- Last gear of a toy car's drive. It must turn the axle's clutch hub in normal running, and ride over it when a child shoves the car.
- Heights run along the axle, from the outer face of the gearbox floor.
- Clutch hub (acetal): a 7.0 mm seat from 11.6 up, and below it a flange 14.4 mm across, from 10.4 to 11.6. On the flange stand twelve radial dogs, 0.7 high, with 45 degree flanks, from radius 4.7 to 7.1.
- Spring: 9.2 mm outside, 7.6 inside; it presses 10 N down at height 14.4.
- Acetal pinion: 10 teeth, module 0.6, 20 degrees, shift +0.35, 13.2 mm from the axle, teeth from 9.7 to 14.95.
- The lid's inner face is at 15.5.
- Slips at about 0.11 N m. Greased. 100,000 a year.

Clutch and gear share one height, so the flange disappears into the gear. The underside is hollowed 15.6 mm wide, and the web's face at 11.65 carries twelve grooves that match the dogs flank to flank, with 0.1 mm spare over their tops.

The centre distance gives 2 × 13.2 / 0.6 = 44 teeth, less 10, so 34. They are 4 mm wide, from 10.4 to 14.4. Riding over lifts the gear by 0.7 mm, to 15.1; it still clears the lid and stays in mesh. At 0.11 N m the teeth carry 0.11 / 0.0102 = 11 N.

The web is 1.9 mm thick, with 1.15 left over the grooves. Inside the rim only a boss in the middle goes up to 14.4, to seat the spring and to lengthen the 7.1 mm bore to 2.75 mm, so the gear doesn't tip.

It is moulded in PA6, since both the dogs and the pinion are acetal. Teeth, grooves and bore all draw along the axis.

The part in CadQuery (millimetres):

```python
"""Axle gear. It turns on the clutch's hub; a spring presses the grooves of its web onto the dogs."""

from math import acos, cos, degrees, radians, sin, tan
import cadquery as cq

WALL = 1.6
RIB = 1.2
PLAY = 0.3  # between two mouldings that must not touch
LEAD_IN = 0.3
MODULE, SHIFT, BACKLASH, ROOT_FLARE = 0.6, 0.35, 0.1, 0.12  # contact ratios 1.37 to 1.44, and still over 1 with all play taken up
AXLE_STAGE = (10, 34)
GEAR_PLAY = 0.1
AXLE_WHEEL = (10.4, 14.4)
PRESSURE_ANGLE = 20
CLUTCH_SEAT_R = 3.5
CLUTCH_FACE = AXLE_WHEEL[0] + RIB
DOGS, DOG_R, DOG_HEIGHT, DOG_LAND = 12, (4.7, 7.1), 0.7, 0.4  # with flanks of 45 degrees
CLUTCH_SPRING_D = 9.2


def polar(centre, radius, angle):
    return centre[0] + radius * cos(radians(angle)), centre[1] + radius * sin(radians(angle))


def gear_outline(teeth, shift, z):
    """Involute teeth of full height; one points along x. The wheels give all the backlash, and their roots flare."""
    pitch = MODULE * teeth / 2
    base, root = pitch * cos(radians(PRESSURE_ANGLE)), pitch + MODULE * (shift - 1.25)
    tip = pitch + MODULE * (shift + 1)
    involute = lambda r: degrees(tan(acos(base / r)) - acos(base / r))
    at_pitch = 90 / teeth + degrees((MODULE * shift * tan(radians(PRESSURE_ANGLE)) - BACKLASH / 2) / pitch)
    half = lambda r: at_pitch + involute(pitch) - (involute(r) if r >= base else -degrees(ROOT_FLARE / r))
    point = lambda r, side, turn: polar((0, 0), r, turn * 360 / teeth + side * half(r))
    flank = [base + (tip - base) * f for f in (0, 0.15, 0.4, 0.7, 1)]
    outline = cq.Workplane("XY", origin=(0, 0, z)).moveTo(*point(root, -1, 0))
    for k in range(teeth):
        if k:
            outline = outline.lineTo(*point(root, -1, k))
        outline = (
            outline.lineTo(*point(base, -1, k))
            .spline([point(r, -1, k) for r in flank[1:]], includeCurrent=True)
            .lineTo(*point(tip, 1, k))
            .spline([point(r, 1, k) for r in flank[-2::-1]], includeCurrent=True)
            .lineTo(*point(root, 1, k))
        )
    return outline.close()


def dog(play):
    """One radial tooth of the clutch; with play at its top and ends, the groove that it rests in."""
    land, top = DOG_LAND / 2 - play, CLUTCH_FACE + DOG_HEIGHT + play
    foot = land + DOG_HEIGHT + play + 0.1
    return (
        cq.Workplane("YZ", origin=(DOG_R[0] - 2 * play, 0, 0))
        .polyline([(-foot, CLUTCH_FACE - 0.1), (foot, CLUTCH_FACE - 0.1), (land, top), (-land, top)])
        .close()
        .extrude(DOG_R[1] - DOG_R[0] + 4 * play)
    )


bore, rim, web = CLUTCH_SEAT_R + GEAR_PLAY / 2, MODULE * (AXLE_STAGE[1] / 2 - 4), CLUTCH_FACE + 0.05
bottom = cq.Workplane("XY", origin=(0, 0, AXLE_WHEEL[0]))
top = cq.Workplane("XY", origin=(0, 0, AXLE_WHEEL[1]))
width = AXLE_WHEEL[1] - AXLE_WHEEL[0]

body = (
    gear_outline(AXLE_STAGE[1], -SHIFT, AXLE_WHEEL[0])
    .extrude(width)
    .cut(bottom.circle(rim).extrude(web - AXLE_WHEEL[0]))
    .cut(bottom.circle(bore).extrude(width))
)
body = body.edges("%CIRCLE").edges(cq.selectors.RadiusNthSelector(0)).edges("<Z").chamfer(LEAD_IN)
body = body.cut(
    top.circle(rim).circle(CLUTCH_SPRING_D / 2 + PLAY).extrude(web + WALL + PLAY - AXLE_WHEEL[1])
)
groove = dog(0.1)
for k in range(DOGS):
    body = body.cut(groove.rotate((0, 0, 0), (0, 0, 1), k * 360 / DOGS))

result = body
```
